- Closes the open pocket on the inner face of a cast shoulder piece, next to the wearer's upper arm, on a powered arm support.
- Datum: the lift axis, where it meets the plane of the pocket's rim.
- The rim reaches 18 mm below the axis and 120 mm above it, 21 mm forward and 28 mm rearward. It is 6.4 mm wide all round.
- On the axis, an air elbow 7 mm square stands 5.7 mm out of the rim's plane.
- A 4 mm tube and a 2.5 mm cable enter side by side over the rear rim, 63 mm above the axis.
- One M3 tapped hole, 13 mm rearward and 99 mm up.
- A sensor board lies in the pocket, 2.7 mm below the rim's plane. It reaches from 7 to 40 mm above the axis and 13 mm to either side.
- Clothing and skin rub on it; sweat, dust. No working load.
- 3,000 a year for the left side.

The elbow sets the depth. It stands 5.7 mm proud; with 0.5 mm of air and a 1.8 mm floor the cover becomes 8 mm deep. I mould it in PC-ABS as a shallow tray with 2 mm walls.

Because an arm rubs on it, the sides lean in by 8° and the outer edge is rounded to 2 mm. The single M3 screw sits in a counterbored boss, so its head stays below the surface.

One screw would let the cover swing. Two tabs in the lower half reach 2 mm into the pocket and stop that. They do not hook under anything, so the lower edge is held only by the cover's own stiffness.

A notch 11 mm wide and 5.8 mm deep in the rear wall lets tube and cable in side by side. The outline follows the rim to within 0.6 mm, and a 0.5 mm recess is sunk in the face.

The part in CadQuery (millimetres):

```python
"""Left shoulder plate."""

import math
import cadquery as cq


def sin(degrees):
    return math.sin(math.radians(degrees))


def cos(degrees):
    return math.cos(math.radians(degrees))


def polar(length, angle):
    return cq.Vector(length * cos(angle), length * sin(angle), 0)


CHAIN_Z = 654
LINK = 110
LINK_ANGLE = -5
M1 = cq.Vector(126, -11, CHAIN_Z)
M2 = M1 + polar(LINK, LINK_ANGLE)
M3 = M2 - cq.Vector(0, LINK, 0)
LIFT = cq.Vector(272, -170, 560)
LEAN = 4
SHOULDER_SIDE = [(-22, -20, 17), (20, -20, 17), (28, 44, 150), (27, 118, 5), (-15, 118, 16)]
PAD_SCREW, PAD_T, HOSE_NOTCH_Y = (13, 99), 8, 63


def level(z):
    return cq.Workplane("XY", origin=(0, 0, z))


def outline(z, points):
    """A polygon with rounded corners (x, y, radius), drawn at height z."""
    spots = [cq.Vector(x, y, 0) for x, y, r in points]
    arcs = []
    for k, p in enumerate(spots):
        back = (spots[k - 1] - p).normalized()
        on = (spots[(k + 1) % len(spots)] - p).normalized()
        reach = points[k][2] / math.tan(back.getAngle(on) / 2)
        arcs.append((p + back * reach, p + on * reach))
    path = level(z).moveTo(arcs[-1][1].x, arcs[-1][1].y)
    for start, end in arcs:
        path = path.lineTo(start.x, start.y).tangentArcPoint((end.x, end.y), relative=False)
    return path.close()


LEAN_PLANE = cq.Plane(origin=(0, 0, 0), xDir=(0, 1, 0), normal=(cos(LEAN), 0, sin(LEAN)))
KNUCKLE_AT = M3 - LIFT
SHOULDER_IN = LEAN_PLANE.toLocalCoords(KNUCKLE_AT).z


def hose_notch():
    """For the air tube and the sensor's cable."""
    return level(SHOULDER_IN + 1).center(27, HOSE_NOTCH_Y).rect(8, 11).extrude(-(PAD_T - 1.2), taper=2)


def make_left_shoulder_pad():
    """x points rearward, y up, z away from the wearer. The origin is on the lift axis, 29.8 mm outboard of the rim's plane.
    That plane leans by 4 degrees, so the rim lies 2 mm higher on it than in SHOULDER_SIDE."""
    side = [(x, y + 2, r) for x, y, r in SHOULDER_SIDE]
    face = SHOULDER_IN - PAD_T
    pad = outline(SHOULDER_IN, side).extrude(-PAD_T, taper=8)
    pad = pad.faces("<Z").edges().fillet(2)
    pad = pad.cut(outline(SHOULDER_IN, side).offset2D(-2).extrude(-(PAD_T - 1.8), taper=8))
    pad = pad.cut(outline(face, [(-11, 38, 4), (21, 38, 4), (21, 88, 4), (-9, 88, 4)]).extrude(0.5, taper=20))
    pad = pad.union(level(face + 1).center(*PAD_SCREW).circle(10 / 2).extrude(PAD_T - 1, taper=1))
    pad = pad.cut(level(face).center(*PAD_SCREW).circle(6.6 / 2).extrude(PAD_T - 2, taper=1))
    pad = pad.cut(level(face).center(*PAD_SCREW).circle(3.3 / 2).extrude(PAD_T))
    # tabs that locate it in the pocket
    for x, y in [(-12.3, 20), (16.3, 18)]:
        pad = pad.union(level(face + 1).center(x, y).rect(1.8, 12).extrude(PAD_T + 1, taper=1))
    return pad.cut(hose_notch())


result = make_left_shoulder_pad()
```
